A microscope's lens turret is turned by hand and must click firmly into each of three positions, without play. This part provides the click. The turret's steep rim has three notches with round bottoms of 0.75 mm radius, 0.4 mm deep and 1.3 mm wide at the surface.

Take the middle of the notch as datum. On the fixed housing, a flat pad has two M2 tapped holes 12 mm above it and 4.8 mm apart. The rim stands 0.2 mm proud of the pad's plane, and there is 15 mm of free height above the datum. The part should press with roughly 5 to 15 N in the notch and let go under finger force, in dusty, humid rooms. One goes in each of 20,000 instruments a year.

One stamped spring does the whole job: a flat leaf of stainless 301, 0.4 mm thick, with a pressed dimple in place of a separate ball. It is 17.5 mm long and tapers from 9 mm at the screws to 5 mm at the tip, which spreads the bending.

The dimple is wider than the notch, so it wedges on both edges and takes out the play; it does not bottom. It then holds the leaf about 0.23 mm off the rim, a deflection of 0.43 mm from flat. At about 27 N/mm over the 10 mm free length, that gives some 12 N.

Riding on the rim, the leaf bends 0.65 mm. That is about 18 N, and 18 x 10 / 0.24 = 750 MPa at the root, which needs hard spring temper. The dimple is 0.45 mm high, little more than the sheet's thickness, so it can be pressed without tearing. Its rounded top slides out of the notch when pushed. Stainless needs no coating.

The model, in OpenSCAD:

```openscad
// Detent leaf, drawn flat: y runs up the leaf from the middle of the notch, and z from its outer face toward the rim.
//
// LEAF_Z, LEAF_LOW, LEAF_TOP and DIMPLE_Z are heights above the table, where the middle of the notch stands at 140.

$fn = 96;

SIDES = [-1, 1];
LEAF_T = 0.4;
LEAF_W = 9;
LEAF_TIP_W = 5;
LEAF_Z = 152;
LEAF_Y = 2.4;
LEAF_LOW = 137;
LEAF_TOP = 154.5;
DIMPLE_Z = 140;
DIMPLE_D = 0.9;
DIMPLE_H = 0.45;
DIMPLE_R = 0.6;
LEAF_OUTLINE = [
    [-LEAF_W / 2, LEAF_TOP],
    [-LEAF_W / 2, LEAF_Z - 3],
    [-LEAF_TIP_W / 2, LEAF_LOW],
    [LEAF_TIP_W / 2, LEAF_LOW],
    [LEAF_W / 2, LEAF_Z - 3],
    [LEAF_W / 2, LEAF_TOP]
];
eps = 0.01;

module blank() {
    linear_extrude(LEAF_T)
        difference() {
            offset(r = 1) offset(delta = -1)
                translate([0, -DIMPLE_Z]) polygon(LEAF_OUTLINE);
            for (s = SIDES)
                translate([s * LEAF_Y, LEAF_Z - DIMPLE_Z]) circle(d = 2 * 1.1);
        }
}

// 45 degree cone, its top edge rounded by DIMPLE_R; its foot sinks eps into the leaf
module bump() {
    foot_r = DIMPLE_D / 2 + DIMPLE_H;
    arc_x = DIMPLE_D / 2 - DIMPLE_R * tan(45 / 2);
    arc_z = DIMPLE_H - DIMPLE_R;
    steps = 16;
    rotate_extrude()
        polygon(concat(
            [[0, -eps], [foot_r, -eps], [foot_r, 0]],
            [for (i = [0 : steps])
                let (a = 45 + 45 * i / steps)
                [arc_x + DIMPLE_R * cos(a), arc_z + DIMPLE_R * sin(a)]],
            [[0, DIMPLE_H]]
        ));
}

// hollow behind the bump, open at the outer face
module dimple() {
    translate([0, 0, -eps])
        cylinder(h = DIMPLE_H + eps, r1 = DIMPLE_D / 2 + DIMPLE_H + eps, r2 = DIMPLE_D / 2);
}

module leaf() {
    difference() {
        union() {
            blank();
            translate([0, 0, LEAF_T]) bump();
        }
        dimple();
    }
}

leaf();
```
